Twelve springs of 180 N, on a 128 mm circle, push this moving plate of a holding brake onto a friction ring of 105 × 117 mm; an electromagnet behind it pulls it back over a 0.2 mm gap. The magnet's face is 142.9 mm across with a 64 mm bore, and its coil lies between 45 and 57 mm radius. On a 129 mm circle three 9 mm posts at 0°, 120° and 240° guide the plate and take its share of the torque, up to 42 N m, and three screw heads of 8.5 mm stand 5 mm proud of the magnet halfway between them. 3,000 a year are needed, for a closed housing.

The plate closes a magnetic circuit across a very small gap, so it has to be soft iron and flat. It is laser-cut from S235 and ground on both faces.

Thickness follows from the flux. The magnet's inner pole, from 32 to 45 mm radius, has about 3,100 mm². The same flux crosses the plate at 45 mm radius, where 9.6 mm gives 2π × 45 × 9.6 = 2,700 mm². The plate thus runs about 15% above the pole's density.

Outline and bore match the magnet's face. Three notches 9.6 mm wide slide on the posts with 0.6 mm of play; at 42 N m each post presses with 42 / 0.0645 / 3 = 217 N. Three notches of 10 mm clear the screw heads. All six are open at the rim and are cut in the same pass as the outline.

The part in build123d (millimetres):

```python
"""Armature."""

import math
from build123d import *

BRAKE_RECESS_D = 143
BRAKE_PCD = 129
BRAKE_D = BRAKE_RECESS_D - 0.1
BRAKE_BORE = 64
ARMATURE_T = 9.6
SPACER_D = 9
SPACER_PLAY = 0.6
SCREW_NOTCH_W = 10


def polar(r, angle):
    return r * math.cos(math.radians(angle)), r * math.sin(math.radians(angle))


def circle_of(pcd, count, start=0):
    return [polar(pcd / 2, start + 360 * k / count) for k in range(count)]


BRAKE_SCREWS = circle_of(BRAKE_PCD, 3, 60)
SPACERS = circle_of(BRAKE_PCD, 3)


def notched_ring(inner, outer, notches):
    """A ring with round-bottomed notches in its rim: (width, places)."""
    with BuildSketch() as sketch:
        Circle(outer / 2)
        Circle(inner / 2, mode=Mode.SUBTRACT)
        for width, places in notches:
            for x, y in places:
                SlotCenterPoint((1.2 * x, 1.2 * y), (x, y), width, mode=Mode.SUBTRACT)
    return sketch.sketch


def armature_outline():
    return notched_ring(BRAKE_BORE, BRAKE_D, [(SPACER_D + SPACER_PLAY, SPACERS), (SCREW_NOTCH_W, BRAKE_SCREWS)])


with BuildPart() as armature:
    extrude(armature_outline(), ARMATURE_T)

result = armature.part
```
